We need the first sun gear of a miniature planetary gearhead, the one that sits on the motor's shaft. It turns at up to about 32,000 rpm and passes up to 6.6 mN m.

All positions are from the shoulder of the motor shaft, plus toward the gearhead. From the shoulder a stub runs to 1.8 mm; it is 0.75 mm across, with one flat 0.255 mm from the axis. Three planets on a 2.45 mm radius lie from 0.2 to 1.9, each with 14 teeth of module 0.2, profile shift 0.4 and tip diameter 3.3 mm. They run in a 39-tooth ring, and the stage must give 5.33:1. A carrier plate turns at 2.0. The motor is fitted last and blind, so the gear has to pass a washer of 3 mm bore and find its way between the planets. It is greased once. Quantity: 3,000 a year.

With 39 teeth in the ring, 5.33:1 means nine teeth here. So few would be undercut at a profile shift below 0.47, so the shift is 0.5. The tips are 2.35 mm across, clear of the 3 mm washer, and the roots 1.5 mm.

The bore is 0.8 mm with a flat 0.28 mm from the axis, which leaves 0.35 mm of steel under the tooth roots and a thin gap round the stub for retaining compound. Cutting such fine teeth and then a flatted bore would take several delicate steps. Metal injection moulding forms both at once, in 42CrMo4.

The gear is 1.8 mm long, as long as the stub, and stays 0.2 mm off the carrier plate. Its front end has a 0.3 mm chamfer on the teeth, so that it drops between the planets when the motor is turned to and fro. The other end is plain and sits on the shaft's shoulder.

CAD program (build123d, mm):

```python
"""Pinion; its origin lies in its front end, 1.8 mm from the shaft's shoulder, and z points toward the gearhead."""

from math import acos, cos, degrees, pi, radians, sin, sqrt, tan
from build123d import *

END_PLAY = 0.05
EDGE = 0.1
LEAD_IN = 0.3
PRESSURE_ANGLE = 20
MODULE, BACKLASH = 0.2, 0.02  # suns and planets this fine are moulded in steel; the backlash comes off each gear
SUN_TEETH, SUN_SHIFT, SUN_TIP_D = 9, 0.5, 2.35
PLANET_W = 1.7
PINION_BORE, PINION_FLAT = 0.8, 0.28  # the flat from the axis
PINION_L = PLANET_W + 2 * END_PLAY


def polar(r, angle):
    return r * cos(radians(angle)), r * sin(radians(angle))


def flank(module, teeth, shift, root_d, tip_d, backlash):
    """An involute flank from root to tip, as (radius, degrees from the tooth's middle)."""
    slope, pitch_r = tan(radians(PRESSURE_ANGLE)), module * teeth / 2
    base_r = pitch_r / sqrt(1 + slope ** 2)
    involute = lambda r: tan(acos(base_r / r)) - acos(base_r / r)
    half = (pi / 2 + 2 * shift * slope) / teeth - backlash / 2 / pitch_r + involute(pitch_r)
    foot = max(base_r, root_d / 2)
    radii = [foot + (tip_d / 2 - foot) * (k / 4) ** 1.5 for k in range(5)]
    return [(root_d / 2, degrees(half))] * (foot > root_d / 2) + [(r, degrees(half - involute(r))) for r in radii]


def toothed(teeth, side, plane=Plane.XY, turn=0):
    """A gear's outline, with a tooth at the angle turn."""
    (root_r, root_a), (tip_r, _) = side[0], side[-1]
    with BuildSketch(plane) as gear:
        with BuildLine():
            for k in range(teeth):
                middle = turn + 360 * k / teeth
                up, down = ([polar(r, middle + way * a) for r, a in side] for way in (-1, 1))
                for points in (up, down):
                    Spline(*points[-5:])
                    if len(points) > 5:
                        Line(*points[:2])
                ThreePointArc(up[-1], polar(tip_r, middle), down[-1])
                ThreePointArc(down[0], polar(root_r, middle + 180 / teeth), polar(root_r, middle + 360 / teeth - root_a))
        make_face()
    return gear.sketch


SUN_ROOT_D = MODULE * (SUN_TEETH - 2.5 + 2 * SUN_SHIFT)
SUN_FLANK = flank(MODULE, SUN_TEETH, SUN_SHIFT, SUN_ROOT_D, SUN_TIP_D, BACKLASH)


def tooth_lead_in(tip_d, z, way):
    """What is taken off a gear's teeth at its end face z, which looks along way, so that they find their gaps."""
    r = tip_d / 2
    with BuildSketch(Plane.XZ) as corner:
        with BuildLine():
            Polyline((r - LEAD_IN - EDGE, z + way * EDGE), (r + EDGE, z + way * EDGE), (r + EDGE, z - way * (LEAD_IN + EDGE)), close=True)
        make_face()
    return corner.sketch


def flatted(d, flat):
    with BuildSketch() as section:
        Circle(d / 2)
        with Locations((flat + d / 2, 0)):
            Rectangle(d, d, mode=Mode.SUBTRACT)
    return section.sketch


with BuildPart() as pinion:
    extrude(toothed(SUN_TEETH, SUN_FLANK), -PINION_L)
    revolve(tooth_lead_in(SUN_TIP_D, 0, 1), Axis.Z, mode=Mode.SUBTRACT)
    extrude(flatted(PINION_BORE, PINION_FLAT), -PINION_L, mode=Mode.SUBTRACT)

result = pinion.part
```
